- A short cross shaft in a robot's wrist. It takes drive between a right-angle gear at one end and a spur gear at the other.
- Zero is where the right-angle gears' axes meet. The partner there has 16 straight teeth, module 2.5, from 15.5 out to a 40 mm pitch circle.
- Two bearings, 15 × 32 × 9, stand at 26.5 to 35.5 and 55 to 64. Their outer rings slide in their seats, up to a land of the housing that fills 35.5 to 55 between them and is bored 27 mm. The shaft must hold them against it.
- The spur gear has a 15 mm bore and fills 64.5 to 83. It has 20 teeth of module 2, centred at 76.5, and must come off for service.
- Torque reaches 12.3 N m in either direction, in oil.
- Two per robot, 6,000 a year. Mesh depth is set when the wrist is built.

The bevel teeth are cut on the end of the shaft, since a 40 mm gear with its own hub and key would leave little under the teeth. The spur gear has to come off, so it gets a key and a circlip.

The critical section is at the key seat, outside the second bearing. The spur force is 12.3 / 0.02 = 615 N, about 655 N with its separating part, centred 11.6 mm beyond the start of the seat. Counting only the 12 mm of shaft left beside the 3 mm deep seat, that gives 45 MPa of bending and 36 of shear, or 77 MPa together. Case-hardened 16MnCr5 carries that.

From the 20 mm collar outward there is a single 15 mm diameter, to 86. Bearings, shims and spur gear all go on from that end, the second bearing once the shaft and the first are in the housing. The stack runs from the collar, through the land between the bearings, to the circlip at 83. The shim at the collar sets the mesh; the one at 64 is then picked to take up the end play, and parts bearing and gear.

The single diameter also means one ground seat for both bearings.

CAD program (CadQuery, mm):

```python
"""Mitre pinion."""

import math
import cadquery as cq


def polar(radius, angle):
    return radius * math.cos(math.radians(angle)), radius * math.sin(math.radians(angle))


KEY_5 = (5, 5, 18, 3)  # DIN 6885 A: width, height, length, depth in the shaft
CIRCLIP = (1, 14.3, 1.1)  # DIN 471: thickness, groove d, groove width
PRESSURE_ANGLE = 20
BACKLASH = 0.02  # in modules, off each gear
SCATTER = 0.05  # what a tooth is cut thinner by, for its distortion in the quench
BEVEL_ADDENDUM, BEVEL_DEDENDUM, BEVEL_RIM, BEVEL_ROOT = 0.8, 1.15, 1.75, 0.56  # in modules; straight stub teeth
SNUG = 0.01
EDGE = 0.5
MITRE = (2.5, 16, 15.5)  # module, count, start
MITRE_COLLAR = (20, 23, 26)  # d, from, to
SHAFT = (15 + SNUG, 26, 86)

m, count, front = MITRE
pitch = m * count / 2


def half_gap(count, r):
    """Half the angle, in degrees, of the gap between two involute teeth at radius r."""
    pressure = math.radians(PRESSURE_ANGLE)
    backlash = BACKLASH * m + SCATTER
    here = math.acos(min(1, m * count / 2 * math.cos(pressure) / r))
    return math.degrees((math.pi / 2 + backlash / m) / count - math.tan(pressure) + pressure + math.tan(here) - here)


def bevel_flank():
    """A flank (height over the pitch cone, half the gap's width) at the heel of a mitre gear, from the root to past the tip."""
    virtual = count * math.sqrt(2)
    radius = m * virtual / 2
    flank = [polar(r, half_gap(virtual, r)) for r in (radius + m * h for h in (-0.66, 0.15, BEVEL_ADDENDUM + 0.2))]
    return [(-BEVEL_DEDENDUM * m, BEVEL_ROOT * m)] + [(u - radius, v) for u, v in flank]


def bevel_heel(share=1):
    """The plane across the pitch cone at that share of the way from apex to heel; its u points to the tips."""
    return cq.Plane((share * pitch, 0, share * pitch), (1, 0, -1), (1, 0, 1))


def bevel_gap():
    ends = []
    for share in (0.6, 1.1):
        root, low, middle, high = [(u * share, v * share) for u, v in bevel_flank()]
        gap = (
            cq.Workplane(bevel_heel(share))
            .moveTo(*root)
            .lineTo(root[0], -root[1])
            .lineTo(low[0], -low[1])
            .threePointArc((middle[0], -middle[1]), (high[0], -high[1]))
            .lineTo(*high)
            .threePointArc(middle, low)
            .close()
        )
        ends.append(gap.val())
    return cq.Solid.makeLoft(ends, True)


# The outside starts with the gear's face cone and back cone
tip, rim = m * BEVEL_ADDENDUM / math.sqrt(2), m * BEVEL_RIM / math.sqrt(2)
collar, shaft = MITRE_COLLAR[0] / 2, SHAFT[0] / 2
shoulder, end = SHAFT[1:]
result = (
    cq.Workplane("XZ")
    .polyline([
        (0, front),
        (front * (pitch + tip) / (pitch - tip), front),
        (pitch + tip, pitch - tip),
        (pitch - rim, pitch + rim),
        (collar, pitch + rim),
        (collar, shoulder - EDGE),
        (collar - EDGE, shoulder),
        (shaft, shoulder),
        (shaft, end - EDGE),
        (shaft - EDGE, end),
        (0, end),
    ])
    .close()
    .revolve(360, (0, 0, 0), (0, 1, 0))
)

# Circlip groove
thickness, floor, width = CIRCLIP
groove = (
    cq.Workplane("XZ")
    .center(0, 83 + thickness / 2)
    .moveTo(15 / 2, 0)
    .rect(15 - floor, width)
    .revolve(360, (0, 0, 0), (0, 1, 0))
)
result = result.cut(groove)

# Key seat, on the +x side of the shaft
b, h, length, depth = KEY_5
seat = cq.Workplane(cq.Plane((15 / 2 - depth, 0, 73.9), (0, 0, 1), (1, 0, 0))).slot2D(length, b).extrude(h)
result = result.cut(seat)

# Teeth
cutter = bevel_gap()
for k in range(count):
    result = result.cut(cq.Workplane(obj=cutter).rotate((0, 0, 0), (0, 0, 1), (k + 0.5) * 360 / count))
```
